- The floor of a tilting cradle, on which a camera stands. Datum: the middle of the camera's seat; x runs across, y to the rear, z up.
- Side cheeks have their inner faces at x = ±70, each with two 3.4 mm holes at y = ±6.5, z = -3.
- Camera: 118 mm wide, from x = -65 to x = 53, 0.5 kg, with its 1/4-20 thread nominally at x = 5, y = 8. It must move several millimetres fore and aft to balance on the tilt axis.
- A sensor of 14 x 22 mm is taped on top at x = 62. A converter of 44 x 22 mm is taped underneath at x = 36, y = 3.
- Load: 10 N down from the camera at 2 g.
- Low mass, since a servo swings it. 100 a year.

The base is a short bridge between two cheeks. It is milled from 6061, 140 mm long and 6 mm thick. The thickness comes from the ends, where M3 threads go into the edge and need 1.5 mm of metal above and below.

In the middle it is 40 mm wide to seat the camera. Towards the ends it narrows to 22 mm, which is what the sensor needs.

The camera's screw runs in a slot 6.8 mm wide and 18 mm long, which gives about 11 mm of travel for balancing. The slot sits in a solid bridge 24 mm wide, so the screw clamps on full metal.

On both sides of that bridge large windows take out weight and leave two rails of 7 x 6 mm. With 10 N in the middle of the span, bending is 350 N mm over 84 mm³, or about 4 MPa. The converter is longer than the window above it and sticks to the metal at both ends.

The model, in CadQuery:

```python
"""Cradle base."""

import cadquery as cq

PITCH = {2: 0.4, 2.5: 0.45, 3: 0.5, 4: 0.7, 6: 1}
THREAD_DEEP = 7
YOKE_HALF = 90
SERVO_EAR_T = 2.5
DISC_TOP = 16.5
CHEEK_X, CHEEK_T, CHEEK_R, CHEEK_SCREW = YOKE_HALF + SERVO_EAR_T - DISC_TOP, 6, 11, 6.5
BASE_T = 6
BASE_W = 40
CAMERA_Y = 8
LENS_X = 5
TRIPOD_D = 6.35  # 1/4-20 UNC


def sunk(places, diameter, depth):
    """Blind holes down from each place, as a solid to cut."""
    return places.circle(diameter / 2).extrude(-depth)


def tapped(places, size, depth):
    """Blind metric threads down from each place, drilled three pitches deeper."""
    thread = sunk(places, size, depth)
    drill = sunk(places, size - PITCH[size], depth + 3 * PITCH[size])
    return cq.Workplane("XY").add(thread).union(drill)


def window(x, length):
    """A rounded opening through the base, as a solid to cut."""
    return (
        cq.Workplane("XY")
        .center(x, 0)
        .rect(length, 26)
        .extrude(-BASE_T)
        .edges("|Z")
        .fillet(6)
    )


end = CHEEK_X - CHEEK_T
side = [(end, CHEEK_R), (end - 22, BASE_W / 2), (22 - end, BASE_W / 2), (-end, CHEEK_R)]
base = (
    cq.Workplane("XY")
    .polyline(side + [(x, -y) for x, y in side[::-1]])
    .close()
    .extrude(-BASE_T)
    .edges("|Z and (not <X) and (not >X)")
    .fillet(20)
)

# the camera slides here for balance
slot = (
    cq.Workplane("XY")
    .center(LENS_X, CAMERA_Y - 2)
    .slot2D(18, TRIPOD_D + 0.45, 90)
    .extrude(-BASE_T)
)
base = base.cut(slot).cut(window(-30, 46)).cut(window(32, 30))

screws = cq.Workplane("YZ", origin=(end, 0, -BASE_T / 2)).pushPoints(
    [(-CHEEK_SCREW, 0), (CHEEK_SCREW, 0)]
)
threads = tapped(screws, 3, THREAD_DEEP)
base = base.cut(threads).cut(threads.mirror("YZ"))

result = base
```
